A plastering machine climbs two toothed racks, and a small housing in front of each holds a stack of three of these parts, which keep oil on the teeth and wipe off grit. Seen from above, the housing's inside is a half circle of 38.8 mm radius with straight sides running on 16 mm behind its centre, open at the back and 30 mm high; the rack, 20 mm wide, passes with its tooth tips 28 mm behind that centre at about 0.1 m/s. The parts are glued in, get wet with mortar water and are replaced by dealers, and 1,800 a year are needed.

The part has to store oil, pass it on slowly and give way to the teeth. Felt does all three, and a dealer can glue it in and oil it by hand. It has to be polypropylene felt, because mortar water is strongly alkaline and eats wool.

Its outline fills the housing: the same 38.8 mm half circle and 16 mm of straight side. That holds the most oil and leaves the glue a long edge. A tongue as wide as the rack, 20 mm, runs 14 mm out of the open back. Its end lies 30 mm from the centre, 2 mm past the tooth tips. A tongue that ended just at the tips would have no squeeze on them, and would never reach the flanks, which carry the load and need the oil. With the 2 mm, the felt presses on the tips and bulges into the gaps, which are 4.5 mm deep, and the drive's pinions spread the oil from there.

Each layer is 10 mm thick, so three fill the 30 mm height. The outline is the same in every layer and is cut from sheet by a CNC knife, with no die to pay for. A laser would melt the edge into a skin and close the tongue's end to the oil.

The part in FreeCAD (millimetres):

```python
"""Greaser felt. Oiled felt whose tongue wipes the rack."""

import FreeCAD as App
import Part
from FreeCAD import Vector

MAST_D = 80
RACK = 20
SKIN = 1.2
GREASER_Y = -88
GREASER_R = 40
GREASER_BACK = 16
FELT_T = 10
FELT_SQUEEZE = 2  # the tongue's reach past the tooth tips, so that it bulges into the gaps


def half_round(r):
    """The greaser's plan: round toward the operator, square toward the rack."""
    arc = Part.Arc(Vector(-r, 0, 0), Vector(0, -r, 0), Vector(r, 0, 0)).toShape()
    sides = Part.makePolygon([
        Vector(r, 0, 0),
        Vector(r, GREASER_BACK, 0),
        Vector(-r, GREASER_BACK, 0),
        Vector(-r, 0, 0),
    ])
    return Part.Face(Part.Wire([arc] + sides.Edges))


felt = half_round(GREASER_R - SKIN).extrude(Vector(0, 0, FELT_T))
tongue = Part.makeBox(
    RACK, -MAST_D / 2 - RACK - GREASER_Y + FELT_SQUEEZE, FELT_T, Vector(-RACK / 2, 0, 0)
)

result = felt.fuse(tongue).removeSplitter()
Part.show(result)
```
